A drone's folding arm is locked by a hand lever that swings past dead centre. A second catch must click when the lever is fully shut, and hold it there.
- The catch rides on the lever. Shut, it engages an 8 mm pin on the arm; positions count from that pin's centre.
- Two M3 threads in the lever lie in line with the pin, 33 and 43 mm away. Spacers 6 mm across hold the catch 3 mm off the lever's face.
- The pin's tip ends 4.85 mm from that face, and may stand 0.5 mm off centre.
- The pin arrives sideways, across the line of the screws, from either side depending on the arm.
- A finger must free the catch from either side, with 5 to 20 N.
- It works in rain and dust; 600 a year.

A single leaf can be spring, latch and finger grip at once. It is laser-cut from 0.61 mm stainless spring steel 301, and its two lips are bent on the brake.

The pin's tip stands 1.85 mm past the leaf's inner face. Each lip is 5 mm long and flares by 30°, so its edge rises about 2.9 mm and rides over the tip from either side. The 9.2 mm hole then drops over the pin, with 0.6 mm of play all round for the 0.5 mm offset.

The leaf is 12 mm wide and free for 30 mm. Lifting the hole 2.5 mm takes 3 x 190,000 x 0.227 x 2.5 / 30³ = 12 N. That bends the leaf to about 480 MPa, which would leave mild steel bent but suits hard-rolled 301.

The model, in CadQuery:

```python
"""Lever catch."""

import cadquery as cq

LOCK_PIN = 8
CATCH = (12, 0.61)
CATCH_HEAD = (14, 17)
CATCH_LIP = (5, 30, 2.5)
CATCH_SCREWS = (33, 43)
CATCH_SPACER = (6, 3.2, 3)
CATCH_PLAY = 1.2

(length, angle, radius), thick, edge = CATCH_LIP, CATCH[1], CATCH_HEAD[1] / 2


def catch_leaf():
    """The flat of the leaf between its lips; the origin is the hole for the pin."""
    return (
        cq.Workplane("XY")
        .rect(*CATCH_HEAD)
        .extrude(thick)
        .moveTo(CATCH_SCREWS[1] / 2, 0)
        .slot2D(CATCH_SCREWS[1] + CATCH[0], CATCH[0])
        .extrude(thick)
        .pushPoints([(0, 0)])
        .circle((LOCK_PIN + CATCH_PLAY) / 2)
        .cutBlind(thick)
        .pushPoints([(x, 0) for x in CATCH_SCREWS])
        .circle(CATCH_SPACER[1] / 2)
        .cutBlind(thick)
    )


lip = (
    cq.Workplane("XZ", origin=(0, edge, 0))
    .moveTo(0, thick / 2)
    .rect(CATCH_HEAD[0], thick)
    .revolve(angle, (0, thick + radius), (1, thick + radius))
    .faces(">Y")
    .workplane(centerOption="CenterOfMass")
    .rect(CATCH_HEAD[0], thick)
    .extrude(length)
)
catch = catch_leaf().union(lip).union(lip.mirror("XZ"))

result = catch
```
